- Cools a 5 W chip on a plug-in card; the lid must stay below 100 °C.
- Air: 35 °C, 1.5 m/s, along y.
- Datum: centre of the lid's top face, 20 x 20 mm; z up.
- A pad 0.4 mm thick, of 3 W/mK, lies between lid and sink.
- Two push pins hold it, at (18.9, -11.65) and (-18.9, 11.65): shank 2.8 mm, head 5.4 mm across with its underside at z 6.8. A spring 4.6 mm across under each head gives 10 N at 4.2 mm length. The pins are pressed in from above.
- Room: x from -24.7 to 26.2, y from -17.5 to 83, z up to 11.7.
- At most 30 g.
- Yearly need: 200,000.

Air along y suits an extrusion with its fins along y. Aluminium 6063 extrudes well and gives about 23 g; the same shape in copper would weigh 76 g.

The springs set the base: its top must lie at 6.8 - 4.2 = 2.6 mm and its underside at 0.4, so it is 2.2 mm thick. Fins 9 mm high bring the top to 11.6. Twelve fins stand at 4.2 mm pitch, tapering from 1.2 to 0.6 mm for the extrusion die. Five cross-cuts of 3.5 mm split them into six rows, so that air starts afresh on each short fin.

The body is 47.4 x 51.7 mm with about 0.0107 m² of surface, not counting the underside. At 25 W/m²K the rise is 19 K, to about 55 °C at the lid with the pad.

Fins are milled away round both 3.2 mm pin holes, which makes room for head and spring. The metal is left bare.

The model, in FreeCAD:

```python
"""Heat sink.

The origin is the middle of the underside's edge at the low-y end; from the brief's datum it lies at (0.6, -15.65, 0.4).
SINK_X, SINK_Y and PINS are measured on the card, where the lid's centre is at (24.7, 61.45).
"""

import FreeCAD as App
import Part
from FreeCAD import Vector

SINK_X = 25.3
SINK_Y = 45.8
SINK_BASE = 2.2
FINS, FIN_PITCH, FIN_H, FIN_ROOT, FIN_TIP = 12, 4.2, 9, 1.2, 0.6
ROWS, FIN_L, CROSS_CUT = 6, 5.7, 3.5
SINK_W, SINK_L = (FINS - 1) * FIN_PITCH + FIN_ROOT, ROWS * (FIN_L + CROSS_CUT) - CROSS_CUT
SEAT_W = 8.2
PINS = [(43.6, 49.8), (5.8, 73.1)]
SINK_HOLE = 3.2
FIN_X = [(k - (FINS - 1) / 2) * FIN_PITCH for k in range(FINS)]
SINK_SECTION = [(-SINK_W / 2, 0), *[(x + side * w / 2, z) for x in FIN_X for side in (-1, 1)
                                    for w, z in ((FIN_ROOT, SINK_BASE), (FIN_TIP, SINK_BASE + FIN_H))[::-side]], (SINK_W / 2, 0)]
SINK_PINS = [(x - SINK_X, y - SINK_Y) for x, y in PINS]
CUT_Y = [FIN_L + CROSS_CUT / 2 + row * (FIN_L + CROSS_CUT) for row in range(ROWS - 1)]
SEATS = [(FIN_X[-3:-1], 0, CUT_Y[0]), (FIN_X[:3], SINK_PINS[1][1] - SEAT_W / 2, SINK_PINS[1][1] + SEAT_W / 2)]  # fins cut away: from, to

outline = [Vector(x, 0, z) for x, z in SINK_SECTION]
sink = Part.Face(Part.makePolygon(outline + outline[:1])).extrude(Vector(0, SINK_L, 0))
for y in CUT_Y:
    sink = sink.cut(Part.makeBox(SINK_W + 1, CROSS_CUT, FIN_H, Vector(-(SINK_W + 1) / 2, y - CROSS_CUT / 2, SINK_BASE)))
for fins, start, end in SEATS:
    for x in fins:
        sink = sink.cut(Part.makeBox(2 * FIN_ROOT, end - start, FIN_H, Vector(x - FIN_ROOT, start, SINK_BASE)))
for x, y in SINK_PINS:
    sink = sink.cut(Part.makeCylinder(SINK_HOLE / 2, SINK_BASE, Vector(x, y, 0)))

result = sink.removeSplitter()
Part.show(result)
```
